Please design the lower half of a 420 g drawing toy's round body. It carries everything inside and must survive drops. x is left, y back, z up from the table.

- Upper half: meets yours at z 61.5, 102 mm across. Its screw bosses end at z 77, at (±20, -30.5) and (±20, 37).
- Goggles hide the joint in front, but their lower edge rises to z 69.6 at the nose.
- Chassis: screwed down at z 16.5, at (±28, -26.8) and (±33.5, 18). Its loose 3 x 70 axle, along x at y 28, z 42, must not slide out.
- Cell: 18.5 x 70, along y at z 16.4.
- Arm stubs: 5 mm thick at z 50.3. They swing about (±22.5, 13.2), 45° forward to 40° back, and rise 5 mm. With the toy lifted off the paper they sink 1.2 mm at the wall.
- USB-C plug, 12.35 x 6.5: at the back, z 22.5. Its port's board is screwed down at z 19.3, at (±11.4, 39.8).
- Chin light: 11.4 across, in the middle of the front, z 42.8. Its 14 mm flange is glued in from inside.
- Rubber pad: 53 x 2.

100,000 a year.

The shell holds many parts at fixed places and is needed 100,000 times a year, so it is one ABS moulding with a 2.2 mm wall. It widens all the way up to the joint and so leaves its mould upward, once two slides have drawn out of the chin and port openings.

A lip 1 mm thick and 1.6 mm high centres the upper half. At the nose the wall rises to z 71.3, so the joint stays behind the goggles.

Four hollow columns reach up to the bosses at z 77. Their screws sit on 2 mm floors deep inside, and thin ribs tie the columns to the wall.

The side windows are open at the joint, so the chassis can be lowered in with its stubs on. Two ribs stand 0.2 mm beyond the axle's ends and keep it in without a clip. Saddles and gusseted end walls, 71.6 mm apart, locate the cell and leave room for a foam pad.

The port opening, 16 x 7.2 mm, takes the plug's overmould. The pad lies in a shallow recess.

CAD program (FreeCAD, mm):

```python
"""Lower shell."""

import math
import FreeCAD as App
import Part
from FreeCAD import Vector

DRAFT, LONG_DRAFT = 1, 0.6
RIB = 1.3
PLAY = 0.2  # gap at each end of the axle
CASE_SCREW = (2.6, 8, 4.9, 2.16, 2.0, 2.9)
BOARD_SCREW = (2.2, 6.5, 4.2, 1.83, 1.7, 2.4)
PILOT, CLEAR = 4, 5
BOSS_D, SMALL_BOSS_D = 5.4, 4.6
HEIGHT, SHELL_R, WALL = 115, 51, 2.2
BASE_Z, BASE_R = 1.5, 28
SEAM_Z, NOSE_Z, NOSE_W = 61.5, 71.3, (38, 14)  # the lower shell rises behind the goggles' nose notch: its top, and its width at the seam and there
LIP_H = 1.6
LIP_T = 1
BOWL = [(BASE_R, BASE_Z), (37.5, 5.5), (44.3, 12), (48.4, 20), (50.2, 32), (50.7, 45), (SHELL_R, SEAM_Z)]
DOME = [(SHELL_R, SEAM_Z), (50.4, 73), (48, 86.5), (42.3, 97.5), (32, 106.8), (18, 112.6), (0, HEIGHT)]
SILL_Z, LINTEL_Z, WINDOW_FRONT, WINDOW_REAR, WINDOW_R = 46.5, 63.4, -22.5, 34, 1.5
COLUMNS = [(s * x, y) for x, y in ((20, -30.5), (20, 37)) for s in (1, -1)]  # case screws
COLUMN_Z, COLUMN_D, COLUMN_BORE, COLUMN_FLOOR, COLUMN_RIB_Z = 77, 7.8, 5.3, 2, 43
TIE_RIB = 13
PAD_D, PAD_T = 53, 2
CHIN_Z, CHIN_D, CHIN_DISH_D, CHIN_Y = 42.8, 11.5, 15.5, -49.8
PORT_Z, PORT_W, PORT_H = 22.5, 16, 7.2  # takes the overmould of a USB-C plug, 12.35 x 6.5
PIVOT_Y = 28
PIVOT_L = 70
AXLE_STOP_X, AXLE_STOP_L, AXLE_STOP_Z = PIVOT_L / 2 + PLAY, 8, 43.8
FRAME_Z = 16.5
FRAME_SCREWS = [(s * x, y) for x, y in ((28, -26.8), (33.5, 18)) for s in (1, -1)]  # in reach from above, so that the chassis lifts out whole
FRAME_PILOT_Z = 9.8
CELL_D = 18.5
CELL_END = 34.5
CELL_Z = 16.4
CELL_BAY_D, CELL_BAY_L, CELL_BAY_Z = 19, 71.6, 16.2  # foam under the cell presses it up into saddles of the chassis, and the pad presses it back against the rear wall
END_WALL_W, END_WALL_Z, GUSSET_X, GUSSET_L, GUSSET_Z = 16, (20.5, 22.5), 6, 12, 17.3  # front and rear; two gussets tie each to the shell
SADDLES, SADDLE_Z, SADDLE_W = (-19, 24), 14, 23
PORT_Y = 40.8
PORT_BOARD_Z = 19.3
PORT_SCREWS = [(11.4, -1), (-11.4, -1)]
ORIGIN, Z_AXIS = Vector(0, 0, 0), Vector(0, 0, 1)


def slope(angle):
    return math.tan(math.radians(angle))


def at(shape, places):
    """Copies of a shape, one at each (x, y)."""
    return [shape.translated(Vector(x, y, 0)) for x, y in places]


def polygon(points):
    """A flat face with straight sides."""
    return Part.Face(Part.makePolygon(points + points[:1]))


def post(d, root, tip, draft=LONG_DRAFT):
    """A round boss or core pin on the z axis, d across at its tip and wider at its root."""
    height = abs(tip - root)
    return Part.makeCone(d / 2 + height * slope(draft), d / 2, height, Vector(0, 0, root), Vector(0, 0, tip - root))


def rib(length, width, root, tip, draft=LONG_DRAFT):
    """A drafted block on the z axis, length x width at its tip and larger at its root."""
    height = tip - root
    more = height * slope(draft)
    x, y = length / 2, width / 2
    block = Part.makeWedge(-x - more, 0, -y - more, -y, -x, x + more, height, y + more, y, x)
    block.rotate(ORIGIN, Vector(1, 0, 0), 90)  # makeWedge tapers along y
    block.translate(Vector(0, 0, root))
    return block


def pilot(screw, mouth, end):
    """The cored hole for a tapping screw on the z axis: to size at its mouth, and drafted."""
    return post(screw[PILOT] - 2 * abs(end - mouth) * slope(LONG_DRAFT), mouth, end)


def spline(points, tangents):
    """A smooth edge through points, with the tangents at its two ends."""
    curve = Part.BSplineCurve()
    curve.interpolate(Points=points, InitialTangent=tangents[0], FinalTangent=tangents[1])
    return curve.toShape()


def profile(points, tangents, inset):
    """Points of the shell's section between its ends, inset from the outside."""
    edge = spline([Vector(x, 0, z) for x, z in points], tangents)
    inner = []
    for k in range(1, 12):
        u = edge.getParameterByLength(edge.Length * k / 12)
        t = edge.tangentAt(u)
        inner.append(edge.valueAt(u) + Vector(-t.z, 0, t.x) * inset)
    return inner


def revolved(points, tangents, corners):
    """A solid round the z axis: its section is a spline, closed by straight lines through the corners."""
    lines = Part.makePolygon([points[-1]] + corners + [points[0]])
    section = Part.Face(Part.Wire([spline(points, tangents)] + lines.Edges))
    return section.revolve(ORIGIN, Z_AXIS, 360)


def bowl(inset=0.0):
    """The solid form of the lower shell."""
    tangents = [Vector(1, 0, slope(16)), Vector(slope(DRAFT), 0, 1)]
    start = Vector(BASE_R - inset * slope(8), 0, BASE_Z + inset)
    end = Vector(SHELL_R - inset, 0, SEAM_Z)
    points = [start] + profile(BOWL, tangents, inset) + [end]
    return revolved(points, tangents, [Vector(0, 0, SEAM_Z), Vector(0, 0, start.z)])


def dome():
    """The solid form of the upper half."""
    tangents = [Vector(-slope(DRAFT), 0, 1), Vector(-1, 0, 0)]
    points = [Vector(SHELL_R, 0, SEAM_Z)] + profile(DOME, tangents, 0) + [Vector(0, 0, HEIGHT)]
    return revolved(points, tangents, [Vector(0, 0, SEAM_Z)])


def windows():
    """The two arm windows, widest at the seam."""
    lean = (SEAM_Z - SILL_Z) * slope(DRAFT)
    outline = [(WINDOW_FRONT, SILL_Z), (WINDOW_REAR, SILL_Z), (WINDOW_REAR + lean, SEAM_Z), (WINDOW_REAR, LINTEL_Z),
               (WINDOW_FRONT, LINTEL_Z), (WINDOW_FRONT - lean, SEAM_Z)]
    window = polygon([Vector(30, y, z) for y, z in outline]).extrude(Vector(SHELL_R, 0, 0))
    corners = [e for e in window.Edges if e.BoundBox.XLength > 1 and abs(e.CenterOfMass.z - SEAM_Z) > 1]
    window = window.makeFillet(WINDOW_R, corners)
    return [window, window.mirror(ORIGIN, Vector(1, 0, 0))]


def tie_ribs():
    """The ribs that tie the screw columns to the wall."""
    block = rib(TIE_RIB, 1, 5, COLUMN_RIB_Z)
    return [block.translated(Vector(math.hypot(x, y) + TIE_RIB / 2 + 1.5, 0, 0)).rotated(ORIGIN, Z_AXIS, math.degrees(math.atan2(y, x)))
            for x, y in COLUMNS]


def chin_opening():
    flare = (CHIN_DISH_D - CHIN_D) / 2
    outline = [(0, -46), (0, -53), (CHIN_DISH_D / 2, -53), (CHIN_DISH_D / 2, CHIN_Y - 0.65 * flare), (CHIN_D / 2, CHIN_Y), (CHIN_D / 2, -46)]
    return polygon([Vector(x, y, CHIN_Z) for x, y in outline]).revolve(Vector(0, 0, CHIN_Z), Vector(0, 1, 0), 360)


def port_opening(reach=SHELL_R + 1):
    block = Part.makeBox(PORT_W, reach - 44, PORT_H, Vector(-PORT_W / 2, 44, PORT_Z - PORT_H / 2))
    return block.makeFillet(1.2, [e for e in block.Edges if e.BoundBox.YLength > 1])


def cell_bay():
    return Part.makeCylinder(CELL_BAY_D / 2, CELL_BAY_L, Vector(0, CELL_END - CELL_BAY_L, CELL_BAY_Z), Vector(0, 1, 0))


def nose():
    """A prism along y on the outline of the lower shell's nose."""
    (wide, narrow), low = (w / 2 for w in NOSE_W), SEAM_Z - 1
    outline = [(wide, low), (wide, SEAM_Z), (narrow, NOSE_Z), (-narrow, NOSE_Z), (-wide, SEAM_Z), (-wide, low)]
    return polygon([Vector(x, -40, z) for x, z in outline]).extrude(Vector(0, 38 - SHELL_R, 0))


def axle_stops():
    stop = rib(AXLE_STOP_L, RIB, FRAME_Z, AXLE_STOP_Z)
    inner_edge = Vector(-AXLE_STOP_L / 2, 0, AXLE_STOP_Z)
    stop = stop.makeChamfer(1, [e for e in stop.Edges if (e.CenterOfMass - inner_edge).Length < 0.01])
    return [stop.translated(Vector(AXLE_STOP_X + AXLE_STOP_L / 2, y, 0)).rotated(ORIGIN, Z_AXIS, turn)
            for turn, y in ((0, PIVOT_Y), (180, -PIVOT_Y))]


def make_inside():
    """The columns, bosses and ribs, cut off within the wall of the shell."""
    port_screws = [(x, PORT_Y + y) for x, y in PORT_SCREWS]
    solids = at(post(COLUMN_D, 0, COLUMN_Z), COLUMNS)
    solids += tie_ribs()
    solids += at(post(BOSS_D, 0, FRAME_Z), FRAME_SCREWS)
    solids += at(post(SMALL_BOSS_D, 0, PORT_BOARD_Z), port_screws)
    solids += at(rib(SADDLE_W, RIB, 0, SADDLE_Z), [(0, y) for y in SADDLES])
    inside = solids[0].multiFuse(solids[1:]).cut(cell_bay())

    solids = []
    for face, s, top in zip((CELL_END - CELL_BAY_L, CELL_END), (-1, 1), END_WALL_Z):
        middle = face + s * (RIB / 2 + (top - CELL_Z + CELL_D / 2) * slope(LONG_DRAFT))
        solids += at(rib(END_WALL_W, RIB, 0, top), [(0, middle)])
        solids += at(rib(RIB, GUSSET_L, 0, GUSSET_Z), [(x, middle + s * GUSSET_L / 2) for x in (GUSSET_X, -GUSSET_X)])
    solids += axle_stops()
    inside = inside.multiFuse(solids)
    return inside.common(bowl(WALL / 2).fuse(post(2 * SHELL_R - 2 * WALL, COLUMN_Z + 1, SEAM_Z, 0.1)))


def make_lower_shell():
    shell = bowl().cut(bowl(WALL))
    lip = Part.makeCylinder(SHELL_R - WALL + LIP_T, LIP_H, Vector(0, 0, SEAM_Z))
    rim = lip.fuse(nose().common(dome())).cut(post(2 * (SHELL_R - WALL), NOSE_Z + 1, SEAM_Z))
    shell = shell.fuse(rim).removeSplitter().cut(windows())
    shell = shell.fuse(make_inside()).removeSplitter()

    holes = at(post(COLUMN_BORE, 0, COLUMN_Z - COLUMN_FLOOR), COLUMNS)
    depth = COLUMN_FLOOR + 1
    holes += at(Part.makeCylinder(CASE_SCREW[CLEAR] / 2, depth, Vector(0, 0, COLUMN_Z - depth)), COLUMNS)
    holes += at(pilot(CASE_SCREW, FRAME_Z, FRAME_PILOT_Z), FRAME_SCREWS)
    holes += at(pilot(BOARD_SCREW, PORT_BOARD_Z, PORT_BOARD_Z - 7), [(x, PORT_Y + y) for x, y in PORT_SCREWS])
    holes.append(Part.makeCylinder(PAD_D / 2 + 0.2, PAD_T))
    holes += [chin_opening(), port_opening()]
    return shell.cut(holes).removeSplitter()


result = make_lower_shell()
Part.show(result)
```
